Side of a gripper that clamps a cage's cross tube at the end of a robot's tow arm; two per gripper, 53 apart inside, 400 a year.

Datum: the 12 mm pin on which the gripper nods, 200 above the floor; u rearward, w up. The jaw turns on a 12 mm pin at (98, -118). The actuator's 10 mm pin is at (-80, -80) and pulls rearward with 1,000 N per side. An 8 mm pin in the arm, 30 ahead of the datum, must limit the nod to 10 degrees each way.

Welded between or onto the pair: a spring plate, u = -76 to -36, top at w = -38; and a stop plate with its front face at u = 47, from w = -37 up, bent forward at the top with its underside at w = 35 and an inside radius of 5.

The tube lies behind u = 60, its underside as low as w = -30. Stay 50 above the floor. Springs carry the gripper, so weight counts.

One flat plate can hold all three pins in their true relation, so it is laser-cut from 6 mm S235. The pair's pin holes are reamed in line after welding.

Behind the stop plate the outline drops steeply. At u = 60 it is already some 36 mm under the lowest tube, and it then runs on below to the jaw's pin. Its lowest edge is 65 above the floor. The upper rear corner is bevelled by 7, to clear the stop plate's bend.

The nod is limited by an arc-shaped slot of 30 radius, 9.4 wide. The 8 mm pin has 0.7 of play, so the slot's arc is shortened by that much and the stop still comes at 10 degrees.

A large window in the middle saves about 0.2 kg a side. The bar left beneath it, 21 deep, props the actuator's pin against the jaw's: even the whole 1,000 N on 126 mm² would press it with only 8 MPa.

The part in FreeCAD (millimetres):

```python
"""Cheek. One side of the gripper, drawn about the drawbar's rear pin; behind the back stop it lies under the cart's frame."""

import math
import FreeCAD as App
import Part
from FreeCAD import Vector


def outline(*corners):
    """A flat face through corners (u, v) or (u, v, radius)."""
    points = [Vector(c[0], c[1], 0) for c in corners]
    arcs, ends = [], []
    for i, c in enumerate(corners):
        p = points[i]
        if len(c) < 3 or not c[2]:
            arcs.append(None)
            ends.append((p, p))
            continue
        r = c[2]
        back = (points[i - 1] - p).normalize()
        ahead = (points[(i + 1) % len(points)] - p).normalize()
        half = back.getAngle(ahead) / 2
        inward = (back + ahead).normalize()
        start = p + back * (r / math.tan(half))
        end = p + ahead * (r / math.tan(half))
        middle = p + inward * (r / math.sin(half) - r)
        arcs.append(Part.Arc(start, middle, end).toShape())
        ends.append((start, end))
    edges = []
    for i, arc in enumerate(arcs):
        if arc:
            edges.append(arc)
        edges.append(Part.LineSegment(ends[i][1], ends[(i + 1) % len(ends)][0]).toShape())
    return Part.Face(Part.Wire(edges))


def holes(d, *points):
    """Cylinders of one size, to take out of the plate."""
    return [Part.makeCylinder(d / 2, PLATE, Vector(u, v, 0)) for u, v in points]


PLATE = 6
NOD = 10
STOP_FACE = 60
HITCH_PIN = 12
ACTUATOR_PIN = 10
STOP_PIN = 8
STOP_R = 30
STOP_PLAY = 0.7
GRIPPER_SHELF = -38
STOP_LOW = -37
STOP_TOP = 40
HOOK_T = 5
PAD_T = 8
JAW_PIVOT = (98, -118)
ACTUATOR_EYE = (-80, -80)


def stop_slot(toward):
    """The arc in which a stop pin runs, about a cross pin at the origin."""
    turn = NOD - math.degrees(STOP_PLAY / STOP_R)
    half = STOP_PIN / 2 + STOP_PLAY

    def at(r, angle):
        a = math.radians(angle)
        return Vector(r * math.cos(a), r * math.sin(a), 0)

    first, last = toward - turn, toward + turn
    inner, outer = STOP_R - half, STOP_R + half
    first_tip = at(STOP_R, first) + at(half, first - 90)
    last_tip = at(STOP_R, last) + at(half, last + 90)
    arcs = [
        Part.Arc(at(outer, first), at(outer, toward), at(outer, last)),
        Part.Arc(at(outer, last), last_tip, at(inner, last)),
        Part.Arc(at(inner, last), at(inner, toward), at(inner, first)),
        Part.Arc(at(inner, first), first_tip, at(outer, first)),
    ]
    return Part.Face(Part.Wire([a.toShape() for a in arcs]))


wall, roof, (u, w), (eye_u, eye_w) = STOP_FACE - PAD_T - HOOK_T, STOP_TOP - HOOK_T, JAW_PIVOT, ACTUATOR_EYE
up = Vector(0, 0, PLATE)
cheek = outline((eye_u - 17, eye_w - 15, 14), (u - 10, w - 17, 40), (u + 17, w - 17, 16), (u + 17, w + 12, 16), (66, -76, 30), (wall, STOP_LOW - 8, 10), (wall, roof - 7), (wall - 7, roof), (22, roof),
                (4, 20, 20), (-48, 20, 14), (-80, GRIPPER_SHELF + 4, 20), (eye_u - 17, eye_w + 12, 14)).extrude(up)
cuts = holes(HITCH_PIN, (0, 0), JAW_PIVOT)
cuts += holes(ACTUATOR_PIN, ACTUATOR_EYE)
cuts.append(stop_slot(180).extrude(up))
cuts.append(outline((-48, -84, 8), (62, -108, 8), (24, -30, 10), (-14, -30, 10)).extrude(up))

result = cheek.cut(cuts)
Part.show(result)
```
